- This part closes the left side of a long electronics case and lifts off together with the case's cover.
- Datum: y = 0 at the front panel's back, z = 0 at that panel's lower edge, x = 0 on the centre line.
- Cover: 1 mm galvanised steel, with a lip whose flat outer face is at x -27, from z 138 to 153. The side is spot-welded to it.
- Chassis: flange's outer face also at x -27, underside at z 19. Three M3 screws with 7 mm washers at z 27, y 24, 189 and 354. They are loosened, not removed, when the cover goes up.
- Room: y 0 to 378 between two end panels; z 19 to 154; outwards to x -28.5.
- Handling loads only. Indoors, wiped with alcohol.
- 200 a year.

Lip and chassis flange lie in one plane, so the side can be a flat plate with no bend at all. It is laser-cut from 1 mm galvanised steel DX51D: the same metal and thickness as the lip makes an even spot weld, and its outer face comes to x -28, inside the limit.

The plate runs from z 21 to 153. It covers the whole 15 mm flat of the lip for welding and stops where the cover's bend begins. At 377 mm long it keeps 0.5 mm from each end panel.

Closed holes would force the user to take the screws out. Three slots, 3.6 mm wide and open at the lower edge, let the plate rise off the loosened M3 screws. They leave 0.3 mm each way for errors in welding position, and the 7 mm washers still bridge them. The corners are rounded to 2 mm for the hands.

The model, in build123d:

```python
"""Cover side. Here x = 0 is the plate's outer face, which sits at x -28 in the case; y and z are the case's own."""

from build123d import *

CASE_L = 378
CASE_TOP = 156
COVER_T = 1
BEND_R = 2
CORNER_R = 2
COVER_EDGE, COVER_GAP, COVER_SLOT = 21, 0.5, 3.6
COVER_SIDE_TOP = CASE_TOP - BEND_R - COVER_T
COVER_SCREW_Z, COVER_SCREW_PITCH = 27, 165
COVER_SCREW_Y = [CASE_L / 2 + k * COVER_SCREW_PITCH for k in (-1, 0, 1)]


def cover_slots():
    """Open slots: the cover lifts off with its screws loosened"""
    with BuildSketch(Plane.YZ) as slots:
        with Locations(*[(y, COVER_EDGE) for y in COVER_SCREW_Y]):
            SlotCenterToCenter(2 * (COVER_SCREW_Z - COVER_EDGE), COVER_SLOT, rotation=90)
    return slots.sketch


with BuildPart() as side:
    with BuildSketch(Plane.YZ):
        with Locations((COVER_GAP, COVER_EDGE)):
            RectangleRounded(CASE_L - 2 * COVER_GAP, COVER_SIDE_TOP - COVER_EDGE, CORNER_R, align=Align.MIN)
    extrude(amount=COVER_T)
    extrude(cover_slots(), amount=COVER_T, mode=Mode.SUBTRACT)

result = side.part
```
